At the end of a robot tool's boom, a swivelling arm hangs from a bearing boss. This block holds the boss between the boom's two end plates.

- Datum: the pin of the upper bar. The swivel axis is vertical, 70 mm outward from it.
- The end plates are aluminium and stand 74 mm apart.
- The bar's end sweeps a radius of 33 mm about the pin.
- The boss has a 32.08 mm body with a 25 mm bore, pressed in from below. Its shoulder, 37 mm across, seats 28 mm below the datum.
- The boss's top end, 44.5 mm above the datum, must stand just proud, since a washer runs on it.
- Allow 20 N m about the swivel axis, and the tilting load of the arm.
- Every gram here loads the wrist.
- 100 a year.

The block has to hold a boss upright and join two plates, far out on the boom, so most of it can be air.

I saw it from 6061-T6 bar: 52 mm along the boom, 74 mm wide to fill the gap between the plates, and 72 mm tall. Its inner face is 44 mm from the pin, clear of the bar's end. The top stops 0.5 mm short of the boss.

A window of 46 × 60 mm is milled through from both sides, which saves about 0.4 kg. Its corners suit a 20 mm cutter. That leaves side walls of 3 mm and a floor and roof of 6 mm. The end plates, welded on, close the window and make a stiff box of it.

The 32 mm bore runs through floor and roof. The boss is thus gripped in two places, 60 mm apart, which resists tilting. I estimate that the press fit holds 38 N m there; this is to be tested. The bore is finished to size only after the end plates are welded on, since the heat pulls it out of round by hundredths of a millimetre, and the fit has just eight.

CAD program (FreeCAD, mm):

```python
"""Swivel block, drawn upside down: z = 0 is its top face, 44 mm above the upper bar's pin, and z points down.

The swivel axis is at x = y = 0, and the boom runs outward along -x.
"""

import FreeCAD as App
import Part
from FreeCAD import Vector


def block(x0, x1, y0, y1, z0, z1):
    return Part.makeBox(x1 - x0, y1 - y0, z1 - z0, Vector(x0, y0, z0))


CHEEK_GAP = 74
SWIVEL_BLOCK = 52
SWIVEL_SPAN = (-44, 28)
SWIVEL_D = 25
SWIVEL_BLOCK_HEIGHT = SWIVEL_SPAN[1] - SWIVEL_SPAN[0]

swivel_block = block(-SWIVEL_BLOCK / 2, SWIVEL_BLOCK / 2, -CHEEK_GAP / 2, CHEEK_GAP / 2, 0, SWIVEL_BLOCK_HEIGHT)

pocket = block(-SWIVEL_BLOCK / 2 + 3, SWIVEL_BLOCK / 2 - 3, -CHEEK_GAP / 2, CHEEK_GAP / 2, 6, SWIVEL_BLOCK_HEIGHT - 6)
pocket = pocket.makeFillet(10.5, [e for e in pocket.Edges if e.BoundBox.YLength > 1])

face_z = SWIVEL_BLOCK_HEIGHT - 8
face = block(-SWIVEL_BLOCK / 2, -SWIVEL_BLOCK / 2 + 0.7, -CHEEK_GAP / 2, CHEEK_GAP / 2, face_z - 1.5, face_z + 1.5)

bore = Part.makeCylinder((SWIVEL_D + 7) / 2, SWIVEL_BLOCK_HEIGHT)

result = swivel_block.cut(pocket).cut(face).cut(bore)
Part.show(result)
```
